- Ties together the two inner ribs of a loader's quick coupler, so that they turn as one when a load sits on one corner of the bucket.
- Datum: the coupler's front face and centre plane.
- Ribs: 15 mm plates whose facing sides are 650 mm apart. The tube is welded between them, its axis 108 mm behind the face and 140 mm above the lower edge of the face plate.
- At that height each rib is solid from 67 to 157 mm behind the face. A latch link reaches 63 mm behind it.
- Load: up to 12 kNm of twist between the ribs. The coupler's 10 mm face plate and the attachment share it, in a proportion not known.
- Outdoors, mud, stones.
- One per machine, 150 a year.

Twist calls for a closed round section. A flat bar of the same weight would be far softer, and a folded box would need a long weld. Stock tube in S355, sawn square at 650 mm, needs only a bevel and a weld round each end.

I choose 76 mm outside and 8 mm wall. On its axis it covers 70 to 146 mm behind the face. That clears the latch link by 7 mm and keeps the tube's whole outline on solid rib, 3 mm from the inner limit and 11 from the outer.

Since the sharing is unknown, I check the tube alone. It reaches shear yield, about 205 MPa, at 205 × 2.0 × 10⁶ mm⁴ / 38 mm = 10.8 kNm. That is nine tenths of the whole twist, so the face plate and attachment need to carry only a small part.

Square ends would leave too little room for the weld. To match the tube, a fillet must carry 10.8 kNm / (2π × 38² mm²) = 1190 N/mm. At 205 MPa that takes a throat of 5.8 mm, so a leg of about 8 mm, and the inner side has 3. So each end has a 45° bevel from the outside, 7 mm deep, down to a 1 mm nose. The weld then goes through the wall, and its cap may spread no more than 3 mm onto the rib.

The model, in CadQuery:

```python
"""Coupler tube, drawn along z, which runs across the machine.

The origin is the tube's middle: on the coupler's centre plane, 108 mm behind its front face.
"""

import cadquery as cq

EAR_XS = (325, 420, 543)
COUPLER_TUBE_D = 76
COUPLER_TUBE_BEVEL = 7  # at 45 degrees; it leaves a nose of 1


def tube(d, wall, length):
    return cq.Workplane("XY").circle(d / 2).circle(d / 2 - wall).extrude(length / 2, both=True)


def make_coupler_tube():
    # each end is bevelled from the outside, for a weld through the wall
    return (
        tube(COUPLER_TUBE_D, 8, 2 * EAR_XS[0])
        .edges("%CIRCLE")
        .edges(cq.selectors.RadiusNthSelector(-1))
        .chamfer(COUPLER_TUBE_BEVEL)
    )


result = make_coupler_tube()
```
